Under each axle of a 7.1 kg robot truck the housing needs a sliding shoe that also carries the bumper. Measure from the axle's middle on the floor: x outward to the bumper, y sideways, z up.

The housing's flat underside is at z = 26, 44.6 mm wide, with 2.3 mm pilot holes at x = -20 and 28, y = ±12. The bumper's pad has its underside at z = 88, from x = 76 to 92 (99 at the rear) and y = -31 to 31, with 2.3 mm pilot holes at x = 86, y = ±26.

Keep at least 22 mm clear of the floor, and let nothing stand out that could catch on a sill. In a hard landing the shoe takes up to 240 N from the floor and slides on. On the rear axle a 76 mm wide sensor case will be stuck to your outward side; it will be made to suit. Paving, dust, dry weather. Four a year.

One bent sheet can do both jobs: a floor under the housing, a slope that rides up a sill, and a shelf under the bumper. I print it in PA12, which slides well, takes knocks and needs no mould for four pieces a year.

The wall is 3 mm, so the sliding face lies at z = 23, 1 mm above the limit. The floor is 44 mm wide where it covers the housing, then flares to 76 mm at the slope, which also gives the sensor case its full width. The slope climbs at about 57 degrees from x = 53, steepens above z = 56, with rounded bends, and ends in the shelf at z = 85 to 88.

The four floor holes are countersunk to about 6 mm, so that screw heads lie below the sliding face. The two shelf holes are plain, since nothing slides there. Slots and triangular windows take weight out of the slope.

The floor's other end, at x = -28, matters too. Cut off square, it would be a step 3 mm below the housing, and a sill that comes from the truck's middle could catch on it: at the rear axle when the truck drives forward, at the front one when it backs. So this edge has a bevel on its underside, 2.5 mm high and 4 mm long, which ends about 1 mm short of the countersinks. The last 0.5 mm stays blunt, since a knife edge in PA12 would chip.

The model, in CadQuery:

```python
"""Skid."""

import math
import cadquery as cq

SCREW_CLEAR = 3.3
SOLE_Z = 26
SKID_T = 3
SKID_SCREWS = [(x, y) for x in (-20, 28) for y in (-12, 12)]
PAD_Z = 88
PAD_FACE = 92
PAD_SCREW = (86, 26)
SKID_SLOPE = ((53, SOLE_Z - SKID_T), (74, 56))
SIDES = (1, -1)

low, top = SOLE_Z - SKID_T, PAD_Z - SKID_T

# corners (x, z, corner radius)
profile = [
    (-28, low + 2.5, 0), (-24, low, 0),  # bevel, for sills that come from the truck's middle
    (*SKID_SLOPE[0], 14), (*SKID_SLOPE[1], 30), (81, top, 2), (PAD_FACE - 1, top, 0), (PAD_FACE - 1, PAD_Z, 0),
    (78.5, PAD_Z, 4), (71.2, 57.2, 27), (51.3, SOLE_Z, 11), (-28, SOLE_Z, 0),
]
skid = cq.Workplane("XZ").polyline([(x, z) for x, z, r in profile]).close().extrude(38, both=True)
for x, z, r in profile:
    if r:
        skid = skid.edges(cq.selectors.NearestToPointSelector((x, 0, z))).fillet(r)

sole_side = (
    cq.Workplane("XY", origin=(0, 0, low))
    .polyline([(-29, 22), (30, 22), (42, 39), (-29, 39)]).close()
    .extrude(SKID_T)
)
pad_corner = (
    cq.Workplane("YZ", origin=(60, 0, 0))
    .polyline([(39, 62), (39, 89), (31, 89), (31, 80)]).close()
    .extrude(35)
)
slot = (
    cq.Workplane("YZ", origin=(50, 0, 0))
    .center(26, 51.5)
    .slot2D(math.hypot(2, 29) + 5, 5, math.degrees(math.atan2(29, -2)))
    .extrude(40)
)
triangle = (
    cq.Workplane("YZ", origin=(50, 0, 0))
    .polyline([(4, 38), (16, 38), (4, 62)]).close()
    .extrude(40)
    .edges("|X").fillet(1.5)
)
for cutter in (sole_side, pad_corner, slot, triangle):
    skid = skid.cut(cutter).cut(cutter.mirror("XZ"))

skid = (
    skid
    .copyWorkplane(cq.Workplane(cq.Plane((0, 0, low), (1, 0, 0), (0, 0, -1))))
    .pushPoints(SKID_SCREWS)
    .cskHole(SCREW_CLEAR, SCREW_CLEAR + 2 * 1.4, 90, depth=SKID_T)  # the heads lie below the sliding face
    .copyWorkplane(cq.Workplane("XY", origin=(0, 0, PAD_Z)))
    .pushPoints([(PAD_SCREW[0], s * PAD_SCREW[1]) for s in SIDES])
    .hole(SCREW_CLEAR, depth=SKID_T)
)

result = skid
```
